Design the plate between a palletizing robot's last reducer and its grippers. The tool face is the datum, heights run upward, and angles share one zero.

- Reducer's output: face at 23 mm, 146 mm across, six M10 threads on a 124 mm circle from 45 degrees, and a 10 mm pin at radius 62 mm, 135 degrees. Its grease drain is in the middle and must be usable from below.
- The reducer's fixed case begins at 31 mm and is 190 mm across there. Higher up, its flange has a zero mark at 90 degrees, radius 110 mm.
- Grippers: M12 threads every 30 degrees from zero on a 200 mm circle, a 100 mm pilot 5 mm high, and a 10 mm dowel at radius 80 mm, 15 degrees.
- Load: 180 kg hanging, and 1,500 N m of peak torque.
- Daily hosing; 200 a year.

Everything here is round and must run true, so it is turned from C45 bar and nickel-plated against the hosing. Aluminium would be lighter, but its threads wear when grippers are changed often.

The rim is 250 mm across, 19 mm outside the M12 holes' edges, and 20 mm thick: 1.7 diameters of thread. A 180 mm hub rises to 26 mm, 5 mm under the fixed case. A recess in it, 3 mm deep, centres the reducer's output.

Six M10 screws share the peak torque: 1,500 / 0.062 / 6 = 4 kN each, which friction carries. Their heads sink 11 mm, so the tool face stays flat. The pilot recess is 8 mm deep, so a gripper seats on its face and not on its spigot.

An M10 x 1 port in the middle opens the drain, with an O-ring seat above it. A notch on the rim shows zero against the case.

The part in CadQuery (millimetres):

```python
"""Tool flange."""

import math
import cadquery as cq

WRIST_DROP = 247
CLEAR = {3: 3.4, 4: 4.5, 5: 5.5, 6: 6.6, 8: 9, 10: 11, 12: 13.5, 16: 17.5, 20: 22, 24: 25}


def polar(r, angle, centre=(0, 0)):
    return centre[0] + r * math.cos(math.radians(angle)), centre[1] + r * math.sin(math.radians(angle))


def notch(r, z, depth=1.5, length=16):
    """An axis' zero mark: a V that runs along y from radius r over the rim of a face. It meets its fellow on the reducer's case."""
    groove = (
        cq.Workplane("XZ", origin=(0, r, z))
        .polyline([(0, -depth), (depth, 0), (-depth, 0)]).close()
        .extrude(-length)
    )
    end = (
        cq.Workplane("YZ", origin=(0, r, z))
        .polyline([(0, -depth), (depth, 0), (0, 0)]).close()
        .revolve(360, (0, 0), (0, 1))
    )
    return groove.union(end)


FACE_SEAT = 1.5
DOWEL_D = 10
R4_FACE = -224
R4_CARRIER_D = 146
R4_DOWEL_WAY = 135
R4_DOWEL = polar(62, R4_DOWEL_WAY)
FLANGE_D, FLANGE_T, FLANGE_PILOT, FLANGE_BOLTS, DOWEL_WAY = 250, 26, 100, 200, 15  # tool face: M12 on 200, pilot 100 H7, dowel 10
DOWEL_AT = polar(80, DOWEL_WAY)
FLANGE_HUB_D, FLANGE_RIM, FLANGE_FLOOR, DRAIN_SEAT = 180, 20, WRIST_DROP + R4_FACE, 26  # an O-ring seals the drain to the carrier

# rim and hub
flange = (
    cq.Workplane("XY")
    .circle(FLANGE_D / 2).extrude(FLANGE_RIM)
    .faces("<Z").edges().chamfer(1)
    .faces(">Z").edges().chamfer(2)
    .faces(">Z").workplane().circle(FLANGE_HUB_D / 2).extrude(FLANGE_T - FLANGE_RIM)
)

# carrier recess and drain seat
flange = (
    flange
    .faces(">Z").workplane().circle(R4_CARRIER_D / 2).cutBlind(FLANGE_FLOOR - FLANGE_T)
    .faces(">Z").edges().chamfer(0.5)
    .faces(">Z").workplane(offset=FLANGE_FLOOR - FLANGE_T).circle(DRAIN_SEAT / 2).cutBlind(-FACE_SEAT)
)

# tool pilot
flange = (
    flange
    .faces("<Z").workplane().circle(FLANGE_PILOT / 2).cutBlind(-8)
    .faces("<Z").edges(cq.selectors.RadiusNthSelector(0)).chamfer(0.5)
)

# tool threads, carrier screws, dowels and drain port
flange = (
    flange
    .copyWorkplane(cq.Workplane("XY"))
    .polarArray(FLANGE_BOLTS / 2, 0, 360, 12).circle(12 / 2).cutBlind(FLANGE_T)
    .polarArray(124 / 2, 45, 360, 6).circle(CLEAR[10] / 2).cutBlind(FLANGE_T)
    .polarArray(124 / 2, 45, 360, 6).circle(18 / 2).cutBlind(11)
    .pushPoints([DOWEL_AT, R4_DOWEL]).circle(DOWEL_D / 2).cutBlind(FLANGE_T)
    .pushPoints([(0, 0)]).circle(10 / 2).cutBlind(FLANGE_T)
)

result = flange.cut(notch(FLANGE_D / 2 - 12, FLANGE_RIM))
```
